- Holds 80 L of crop spray, brim-full, on a drone; 500 a year.
- Datum: ground on the centre plane, 244 mm behind the front crossbeam's axis; x sideways, y rearward, z up.
- Carried only by two rails at x = ±211, on eight pads of 50 × 25 with tops at z = 597. M5 screws come up at y = 25 and 150.
- Must not touch: side beams (inner faces x = ±195, z = 520 to 570), rear crossbeam (y = 296 to 328, same heights), battery (rear face y = −108), M6 screw heads on the rails (10 wide, at y = −62 and 243, up to z = 601).
- Two pumps fill x beyond ±104, y = 45 to 145, z = 269 to 412; their hose elbows reach forward to y = 33 from x = ±114 outward. Each pump hangs on the tank by M5 screws at y = 75 and 131, z = 363.
- Folded arms pass at x = ±282. Lowest point: z = 140.
- Fittings: 88.9 filler; 40, 25 and 16 mm ports low down; flow meter on two M5 screws 96 apart; guard on four, 83 from x = 0, y = 100, at 78°, 102°, 210° and 330° from +x toward +y.
- Load: 80 kg at 1.9 g. Sun, pesticides, fertiliser.

The tank must fill an awkward space round beams, pumps and battery. Rotational moulding in HDPE makes that hollow shape in one piece with a cheap mould, which suits 500 a year, and HDPE resists the chemicals. It must be a UV-stabilised grade, as plain HDPE grows brittle in the sun. The wall is 3.5 mm, but 7 mm at the shoulders, with outer edges rounded at 14 mm, and at 8 mm round the recesses, beads and crossbeam notch, so that the powder flows.

Above the beams it widens to x = ±240, and these shoulders rest on the rails. The end pads reach past the shoulders' slanted corners, so about 8,300 mm² of pad bears, and 1.5 kN on it is 0.18 MPa on average. Bending is worse: about 0.7 kN a side hangs from the shoulder's inner edge. Over 250 mm of length that is 2.8 N per mm, but the full tank's weight acts at about y = 136, 48 mm behind the pads' middle, so the rear end bears some 2.2 times as much, 6.2 N per mm. A 3.5 mm wall would hang 11.5 mm inboard of the pads and see 71 N mm per mm, or 35 MPa, beyond HDPE's yield of some 20 MPa, which falls in hot sun. So from y = −65 to 240 the shoulders' undersides and the top 90 mm of the waist are 7 mm, thickened inward by heating the mould more there. The load then hangs 13 mm from the pads, and its 81 N mm per mm gives 10 MPa. At most a quarter of that bending is left 90 mm down, 20 N mm per mm, which gives 10 MPa in the 3.5 mm wall. The thicker walls add 0.3 kg and take 0.3 L, which the front slope of the top, set 5 mm higher for it, gives back. Below, the waist is ±189, 6 mm clear of each side beam. The front stops 12 mm short of the battery. At the back a belly reaches under the rear crossbeam to y = 356, to win volume.

A recess in each side takes a pump. Two 9 mm beads stiffen the flat front. The floor slopes in from all sides to a flat at z = 162, where the 25 mm port drains it. The 40 mm port sits on the front slope with its edge 9 mm above the flat inside, so about half a litre stays below it. The 16 mm port sits 40 mm up the side slope, with 16 mm of flat all round its centre for the fitting's 26 mm flange. At 62 mm it could not be sealed: its centre would be 10 mm from the edge of a pump recess, and that edge's rounding would start 5 mm from the centre, under the hole and the flange. Fourteen 12.1 mm holes take welded threaded inserts, as HDPE holds no thread well.

The part in CadQuery (millimetres):

```python
"""Tank."""

import math
import cadquery as cq

MID_Z = 545
BEAM_H = 50.8
BEAM_TOP = MID_Z + BEAM_H / 2
BEAM_X = 211
CELL_H = 15
RAIL_T = 9.525
RAIL_INSERTS = (25, 150)
RAIL_Z = BEAM_TOP + CELL_H
TANK_WALL, TANK_R, SHOULDER_Z, TANK_TOP, TANK_BOTTOM = 3.5, 14, RAIL_Z + RAIL_T + 2, 776, 162
TANK_SIDE, TANK_WAIST, TANK_FRONT, TANK_REAR = 240, 189, -96, 288  # full, it stays clear of beams and battery, so that the rails alone carry it
SHOULDER_WALL, SHOULDER_DOWN, SHOULDER_Y = 7, 90, (-65, 240)  # thicker along the pads and so far down the waist, as the full tank hangs there
TANK_BEADS, BEAD_DEPTH = (420, 510), 9
BELLY_Y, BELLY_TOP = 356, 506  # under the rear crossbeam
SUMP_SIDE, SUMP_FRONT, SUMP_REAR = ((100, 0, TANK_BOTTOM), (7, 0, -9)), ((0, -30, TANK_BOTTOM), (0, -1, -1)), ((0, 212, TANK_BOTTOM), (0, 1, -1))
TANK_UPPER = [((TANK_SIDE, 0, 0), (1, 0, 0)), ((0, 0, SHOULDER_Z), (0, 0, -1)), ((0, 0, TANK_TOP), (0, 0, 1)), ((0, TANK_FRONT, 0), (0, -1, 0)),
              ((0, 510, 0), (0, 1, 0)), ((TANK_SIDE, -5, 0), (9, -7, 0)), ((TANK_SIDE, 172, 0), (11, 6, 0)), ((TANK_SIDE, 0, 680), (6, -1, 8)),
              ((TANK_SIDE, 205, 697), (6, 2, 9)), ((0, 0, 740), (0, -1, 6)), ((0, TANK_FRONT, 662), (0, -1, 1))]
TANK_LOWER = [((TANK_WAIST, 0, 0), (1, 0, 0)), ((0, 0, TANK_BOTTOM), (0, 0, -1)), ((0, 0, 640), (0, 0, 1)), ((0, TANK_FRONT, 0), (0, -1, 0)),
              ((0, BELLY_Y, 0), (0, 1, 0)), ((TANK_WAIST, -28, 0), (7, -8, 0)), ((TANK_WAIST, 190, 0), (3, 2, 0)), ((TANK_WAIST, 190, 268), (6, 5, -6)),
              SUMP_SIDE, SUMP_FRONT, SUMP_REAR]
RECESS_X, RECESS_Y, RECESS_TOP = 102, (42, 151), 432
NECK_Y = 330
NECK_BORE = 88.9
TANK_MARKS = [(TANK_SIDE, 152, z) for z in range(620, 700, 20)] + [(TANK_WAIST, 174, z) for z in range(310, 500, 45)]
INSERT_D = 12
GUARD_Y = 100
GUARD_R = 83
GUARD_POSTS = (78, 102, 210, 330)
STRAINER_UP, METER_UP, SENSOR_UP, METER_PITCH = 34, 46, 40, 96  # along the sump's slopes; the sensor's flange stays clear of the pump recess
PUMP_AT = (150, 103, 333)
PUMP_HANGER = (28, 30)
UP, DOWN = (0, 0, 1), (0, 0, -1)


def polar(r, angle):
    return r * math.cos(math.radians(angle)), r * math.sin(math.radians(angle))


def faceted(facets, inset, radius, mirror_in=0):
    """The convex body within the facets and their mirror images across the axis named, each moved in by inset, with rounded edges."""
    body = cq.Workplane().box(3000, 3000, 3000)
    flip = lambda v: tuple(-c if k == mirror_in else c for k, c in enumerate(v))
    for point, out in facets + [(flip(p), flip(n)) for p, n in facets if mirror_in is not None and n[mirror_in]]:
        beyond = (cq.Workplane(cq.Plane(point, normal=out)).workplane(offset=-inset - radius)
                  .box(9000, 9000, 9000, centered=(True, True, False)))
        body = body.cut(beyond)
    # the outer skin of a shell grown outward by the radius
    skins = body.solids().val().shell([], radius).Shells()
    return cq.Solid.makeSolid(max(skins, key=lambda s: s.BoundingBox().DiagonalLength))


def on_slope(facet, up, x=0, y=0):
    """A plane on one of the sump's slopes, so far up from its lower edge, looking out."""
    point, out = cq.Vector(facet[0]) + cq.Vector(x, y, 0), cq.Vector(facet[1]).normalized()
    rise = (cq.Vector(UP) - out * out.z).normalized()
    return cq.Plane(point + rise * up, xDir=rise.cross(out), normal=out)


STRAINER, METER, SENSOR = on_slope(SUMP_FRONT, STRAINER_UP), on_slope(SUMP_REAR, METER_UP), on_slope(SUMP_SIDE, SENSOR_UP, y=-5)
STIRRER, NECK = cq.Plane((0, GUARD_Y, TANK_BOTTOM), normal=DOWN), cq.Plane((0, NECK_Y, TANK_TOP), normal=UP)
INSERTS = ([cq.Plane((way * BEAM_X, y, SHOULDER_Z), normal=DOWN) for way in (1, -1) for y in RAIL_INSERTS]
           + [cq.Plane((way * RECESS_X, PUMP_AT[1] + side * PUMP_HANGER[0], PUMP_AT[2] + PUMP_HANGER[1]), normal=(way, 0, 0)) for way in (1, -1) for side in (-1, 1)]
           + [cq.Plane((x, GUARD_Y + y, TANK_BOTTOM), normal=DOWN) for x, y in (polar(GUARD_R, a) for a in GUARD_POSTS)]
           + [cq.Plane(METER.toWorldCoords((way * METER_PITCH / 2, 0, 0)), normal=METER.zDir) for way in (-1, 1)])
TANK_PORTS = [(INSERT_D + 0.1, plane) for plane in INSERTS] + [(40, STRAINER), (25, STIRRER), (16, SENSOR), (NECK_BORE, NECK)]


def blended(body, radius):
    """With a fillet on every edge where two faces meet at an angle."""
    solid = body.Solids()[0]
    edges = []
    for edge in solid.Edges():
        if edge.Length() <= 0.01:
            continue
        middle = edge.positionAt(0.5)
        a, *others = [face.normalAt(middle) for face in edge.ancestors(solid, "Face").Faces()]
        if any(a.getAngle(b) > math.radians(1) for b in others):
            edges.append(edge)
    return solid.fillet(radius, edges).Solids()[0]


def tank_body(inset):
    """Shoulders, waist and sump, with a recess in each side for a pump, and beads that stiffen the front."""
    facets = [((RECESS_X, 0, 0), (-1, 0, 0)), ((300, 0, 0), (1, 0, 0)), ((0, 0, 100), (0, 0, -1)), ((RECESS_X, 0, RECESS_TOP - 8), (-1, 0, 12)),
              ((RECESS_X, RECESS_Y[0], 0), (-3, -4, 0)), ((RECESS_X, RECESS_Y[1], 0), (-1, 20, 0))]
    recess = faceted(facets, -inset, 10 + inset, mirror_in=None)
    beads = [faceted([((300, 0, 0), (1, 0, 0)), ((0, TANK_FRONT - 25, 0), (0, -1, 0)), ((0, TANK_FRONT + BEAD_DEPTH, 0), (0, 1, 0)),
                      *(((0, TANK_FRONT + BEAD_DEPTH, z + up * 8), (0, 1, up)) for up in (-1, 1))], -inset, 6 + inset) for z in TANK_BEADS]
    beam_way = faceted([((300, 0, 0), (1, 0, 0)), ((0, TANK_REAR, 0), (0, -1, 0)), ((0, 450, 0), (0, 1, 0)), ((0, 0, 700), (0, 0, 1)), ((0, TANK_REAR, BELLY_TOP), (0, -1, -6))], -inset, 10 + inset)
    lower = blended(faceted(TANK_LOWER, inset, TANK_R - inset).cut(recess, recess.mirror("YZ"), beam_way, *beads), 8 - inset)
    return blended(lower.fuse(faceted(TANK_UPPER, inset, TANK_R - inset)), 4 + inset)


def tank_outside():
    """With its level marks."""
    marks = (cq.Workplane()
             .pushPoints([(way * (x + 0.25), y, z) for x, y, z in TANK_MARKS for way in (-1, 1)])
             .box(1.5, 12, 3))
    return cq.Workplane(obj=tank_body(0)).cut(marks)


def tank_inside():
    """The hollow, narrower where shoulders and waist are thicker; moulding rounds the steps drawn here."""
    front, rear = SHOULDER_Y
    band = cq.Solid.makeBox(200, rear - front, SHOULDER_DOWN + SHOULDER_WALL, cq.Vector(100, front, SHOULDER_Z - SHOULDER_DOWN))
    band = band.cut(faceted(TANK_LOWER, SHOULDER_WALL, TANK_R - SHOULDER_WALL)).Solids()[0]
    return cq.Workplane(obj=tank_body(TANK_WALL).cut(band, band.mirror("YZ")))


tank = tank_outside().cut(tank_inside())
for d, plane in TANK_PORTS:
    tank = tank.cut(cq.Workplane(plane).workplane(offset=1).circle(d / 2).extrude(-SHOULDER_WALL - 2))  # through the thickest wall

result = cq.Workplane(obj=tank.solids().val())
```
